A vacuum interrupter needs a conductor that carries its fixed contact and leads the current out through the bottom. Heights count from the flat copper link on which it stands. A metal end cap with a 22.1 mm hole, 1.5 mm thick, has its underside at 3.5 mm and must be joined vacuum-tight. A thin shield cup with an 18.1 mm hole rests at 19 mm, and a contact disc 26 mm across sits at 29 mm. An M10 x 25 screw comes up through a 1 mm washer and the 8 mm link. The load is 500 A, with 6 kA for 3 s, and a closing force of 170 N. Production needs 1,800 a year.

Inside a sealed vacuum the metal mustn't give off gas, and it has to survive brazing. Oxygen-free copper does both; ordinary ETP copper carries oxide that can open leaks in a brazing furnace.

End cap, shield and disc are round and stack along one axis, so I turn a stepped pin. A foot of 28 mm spreads the contact on the link, and its shoulder at 3.5 mm locates the end cap. From there it is 22 mm, then 18 mm above the shield's step. Each step sets the next piece's height in the brazing stack without a fixture.

The M10 thread is 18.5 mm deep for 16 mm of screw. The drill point stops 3.4 mm below the top, so the hole never reaches the vacuum. The smallest section is the 18 mm part around the 8.5 mm tap drill: 198 mm², or 2.5 A/mm².

Brazing leaves the copper soft. The screw is therefore limited to 17 Nm, well under its usual torque.

The model, in OpenSCAD:

```openscad
// Fixed stem. z = 0 is at mid-height of the interrupter's ceramic body,
// 43 mm above the link on which the stem stands.

$fn = 96;

THREAD_D = 10;
PITCH = 1.5;
CORE = 8.5;
SEAT_Z = -43;
BOTTLE_H = 76;
END_T = 1.52;
TOUCH_Z = -10;
DISC_T = 4;
SHIELD_Z = -24;

flange = -BOTTLE_H / 2 - END_T;
eps = 0.01;

// Blind thread, drilled three pitches deeper.
module tapped(d, depth) {
    r = CORE / 2;
    deep = depth + 3 * PITCH;
    rotate_extrude()
        polygon([
            [0, eps], [d / 2, eps], [d / 2, -depth],
            [r, -depth], [r, -deep], [0, -deep - 0.6 * r]
        ]);
}

difference() {
    rotate_extrude()
        polygon([
            [0, SEAT_Z], [14, SEAT_Z],
            [14, flange], [11, flange],
            [11, SHIELD_Z], [9, SHIELD_Z],
            [9, TOUCH_Z - DISC_T], [0, TOUCH_Z - DISC_T]
        ]);

    translate([0, 0, SEAT_Z])
        rotate([180, 0, 0])
            tapped(THREAD_D, 18.5);
}
```
